Behind the body of a sprayer robot the deck carries 35 kg of cabinets and booms, centred 230 mm behind the rear wall, and a bracket on each side holds it up through 3 g bumps. From the corner where the wall's outer face meets the deck's underside, M8 bolts go through the 2 mm wall at 77, 197 and 272 mm down and through the deck at 62 and 170 mm back, all 262 mm from the machine's middle; the floor backs the wall at 292 down, and the track's tread runs 330 down. A guard strip bolts to the outer face, 285 mm from the middle, with M8 at 84, 154 and 250 mm back, 17 down, and at 250 back, 45 down. Sixty right-hand ones are made a year.

On a bump each bracket carries 35 × 9.81 × 3/2 = 515 N, which makes 118 N·m at the wall. A triangle is the lightest shape for that, and 3 mm S235 can be cut and folded with both flanges in one piece.

The wall is thin, so the front flange runs down almost to the floor. The lower end pushes with about 118/0.272 = 430 N, and the lowest bolt puts this 20 mm above the floor's edge, where the wall can't dish. The top flange takes the two deck bolts.

The middle of the web is cut out, leaving a sloping strip 28 mm wide. It carries about 600 N, or 7 MPa. The web ends 293 mm below the deck, well clear of the tread, and has four 9 mm holes for the guard strip.

CAD program (build123d, mm):

```python
"""Right gusset, in the machine's coordinates: x to the rear, y to the right from the machine's middle, z up from the ground.

The corner where the wall's outer face meets the deck's underside lies at x = 285, z = 617.
"""

from build123d import *

METRIC = {
    3: (0.5, 5.5, 2, 2.4, 4, 3.4),
    4: (0.7, 7, 2.8, 3.2, 5, 4.5),
    5: (0.8, 8, 3.5, 4.7, 6, 5.5),
    6: (1, 10, 4, 5.2, 7, 6.6),
    8: (1.25, 13, 5.3, 6.8, 9.2, 9),
    10: (1.5, 16, 6.4, 8.4, 11.4, 11),
    12: (1.75, 18, 7.5, 10.8, 14.4, 13.5),
    16: (2, 24, 10, 14.8, 19, 17.5),
}
CLEAR = {d: row[5] for d, row in METRIC.items()}
FRAME_TOP = 322
SHEET, THIN = 3, 2
BODY_X = (-365, 285)
BODY_Y = 283
DECK_Z = 620
FLOOR_Z, UNDER_DECK = FRAME_TOP + SHEET, DECK_Z - SHEET
SIDE_Y = BODY_Y + THIN
GUSSET_END, GUSSET_BOLT_Y = 548, 262
GUSSET_WALL_Z, GUSSET_DECK_X = (345, 420, 540), (347, 455)
GUSSET_FLANGE_Z = (FLOOR_Z + 5, 590)  # its heel and lowest bolt bear on the rear wall where the floor backs it
GUARD_BOLTS = ((369, 600), (439, 600), (535, 600), (535, 572))
EX, EY, EZ = Vector(1, 0, 0), Vector(0, 1, 0), Vector(0, 0, 1)
CUT = Mode.SUBTRACT
BASE = (Align.CENTER, Align.CENTER, Align.MIN)


def at(point, way=EZ, across=None):
    """A place whose z points along way."""
    if across is None:
        across = EY if abs(way.X) > 0.9 else EX
    return Plane(point, across, way).location


def side_plane(y):
    """Sketch plane of a side plate; its x and y are the machine's x and z."""
    return Plane.XZ.offset(-y)


def contour(*corners, mode=Mode.ADD):
    """A polygon in the open sketch; a third number rounds that corner."""
    Polygon(*[corner[:2] for corner in corners], align=None, mode=mode)
    for x, y, radius in (corner for corner in corners if len(corner) == 3):
        fillet(vertices().sort_by_distance((x, y, 0))[0], radius)


def pierce(d, points):
    """Round holes in the open sketch."""
    with Locations(*points):
        Circle(d / 2, mode=CUT)


def holes(d, starts, length, way=EZ):
    with Locations(*[at(start, way) for start in starts]):
        Cylinder(d / 2, length, align=BASE, mode=CUT)


def fold(middle, out, up, width, t, leg=0, angle=90, taper=0):
    """A bend of inner radius t on a plate's edge, and the flat leg after it.

    middle lies on the face toward which it folds; out points off the plate; taper widens the leg along the edge.
    """
    along = out.cross(up)
    with BuildSketch(Plane(middle, along, out)) as edge:
        with Locations((0, t / 2)):
            Rectangle(width, t)
    hinge = Axis(Vector(middle) + up * t, along)
    revolve(edge.sketch, hinge, angle)
    if leg:
        inside = up.rotate(Axis((0, 0, 0), along), angle)
        with BuildSketch(Plane(hinge.position - inside * 2 * t, along, inside)) as flat:
            contour((-width / 2, 0), (width / 2, 0), (width / 2, leg + taper, 3), (-width / 2, leg - taper, 3))
        extrude(flat.sketch, amount=t, dir=inside)


inner = SIDE_Y - SHEET
front, top = BODY_X[1] + 2 * SHEET, UNDER_DECK - 2 * SHEET
with BuildPart() as gusset:
    with BuildSketch(side_plane(inner)):
        contour((front, top), (front, FRAME_TOP + 2), (300, FRAME_TOP + 2), (GUSSET_END, 566, 10), (GUSSET_END, top, 3))
        contour((320, 553, 3), (320, 384, 3), (494, 553, 3), mode=CUT)
        pierce(CLEAR[8], GUARD_BOLTS)
    extrude(amount=SHEET, dir=EY)
    fold((front, inner, sum(GUSSET_FLANGE_Z) / 2), -EX, -EY, GUSSET_FLANGE_Z[1] - GUSSET_FLANGE_Z[0], SHEET, 34)
    fold((410, inner, top), EZ, -EY, 210, SHEET, 34)
    holes(CLEAR[8], [(BODY_X[1], GUSSET_BOLT_Y, z) for z in GUSSET_WALL_Z], SHEET, EX)
    holes(CLEAR[8], [(x, GUSSET_BOLT_Y, UNDER_DECK) for x in GUSSET_DECK_X], SHEET, -EZ)

result = gusset.part
```
